- One length of the brush of a pool robot. Rings are pushed onto a common tube, side by side, 36 mm each.
- Tube: 46 mm across, with two opposite keys, 4 mm wide and 1.4 mm high.
- The tube's axis runs 39 mm above the pool floor, and a light spring presses the brush down.
- Room: the hood and a rubber ramp leave a radius of 41 mm.
- The tube turns at up to 200 rpm; a jam can put the motor's whole 1.2 N m on one ring.
- It must sweep sand and loosen algae without scratching tiles or liner, and let water pass.
- Dealers replace single rings by hand.
- Eight per robot, 160,000 a year.

Soft fins sweep without scratching, so sleeve and fins are one TPE moulding. Fourteen fins reach to a radius of 39 mm at mid-length as moulded, and 0.15 mm less at their ends. The stretch over the tube carries them out by nearly 0.5 mm more, so they reach the pool floor with about 0.3 mm to spare even at the ends, and still leave 1.5 mm to the hood and the ramp. They stand 13 mm out of a sleeve 52 mm across and thin from about 2 mm at the root to 1.4 mm at the edge, measured at mid-length, so the bend spreads over most of their height instead of gathering at the root.

The bore is 45 mm on a 46 mm tube. This stretch of 2 percent holds the ring without glue and still lets it be pulled off.

Grip alone would not stand a jam. Two grooves in the bore take the tube's keys: 1.2 N m there is about 50 N, spread over two keys 36 mm long.

Each fin ends 0.5 mm short of the sleeve's ends, which leaves slits of 1 mm between rings for water. The fins run along the draw, so a plain two-part mould can make them. But soft TPE clings to straight walls 35 mm long, so fins and sleeve have a draft of 0.5 degrees on the outside, both ways from a parting plane at mid-length. That takes 0.15 mm off each face at the ends, and leaves the fins 1.1 mm thick at the edge there. The bore can stay straight, as air frees the soft ring from its core.

CAD program (FreeCAD, mm):

```python
"""Brush ring."""

import math
import FreeCAD as App
import Part
from FreeCAD import Vector

ROLLER_R = 39
FINS = 14
RING_L = 36
SLEEVE_R = 26
CORE_R = 23


def around(shape, count, start=0.0):
    return [shape.rotated(Vector(0, 0, 0), Vector(0, 0, 1), start + 360 * k / count) for k in range(count)]


def keyed(r, key, z0, z1):
    """A round bar from z0 to z1 with a key on either side."""
    disc = Part.makeCylinder(r, z1 - z0, Vector(0, 0, z0))
    keys = Part.makeBox(2 * (r + key), 4, z1 - z0, Vector(-r - key, -2, z0))
    return disc.fuse(keys).removeSplitter()


half, draft = RING_L / 2, math.radians(0.5)  # fins and sleeve narrow both ways from the mould's parting plane at z = 0
lean = (half - 0.5) * math.tan(draft)
side = [
    Vector(SLEEVE_R - 1, -2, 0.5 - half),
    Vector(ROLLER_R - lean, -2, 0.5 - half),
    Vector(ROLLER_R, -2, 0),
    Vector(ROLLER_R - lean, -2, half - 0.5),
    Vector(SLEEVE_R - 1, -2, half - 0.5),
]
plate = Part.Face(Part.makePolygon(side + side[:1])).extrude(Vector(0, 4, 0))

# each fin thins from 2.4 at x = 20 to 1.2 at x = 42, and by its draft toward both ends
taper = Vector(22, -0.6, 0)
thin = half * math.tan(draft) / math.cos(math.atan2(0.6, 22))
flank = [
    Vector(20, -5, -half),
    Vector(20, 1.2 - thin, -half),
    Vector(20, 1.2, 0),
    Vector(20, 1.2 - thin, half),
    Vector(20, -5, half),
]
blade = Part.Face(Part.makePolygon(flank + flank[:1])).extrude(taper)
fin = plate.common(blade).common(blade.mirror(Vector(0, 0, 0), Vector(0, 1, 0)))

end_r = SLEEVE_R - half * math.tan(draft)
lower = Part.makeCone(end_r, SLEEVE_R, half, Vector(0, 0, -half))
upper = Part.makeCone(SLEEVE_R, end_r, half)
ring = lower.fuse(upper).removeSplitter()
ring = ring.multiFuse(around(fin, FINS, 90)).removeSplitter()
ring = ring.cut(keyed(CORE_R - 0.5, 1.8, -half, half))  # it is stretched over the core

result = ring.removeSplitter()
Part.show(result)
```
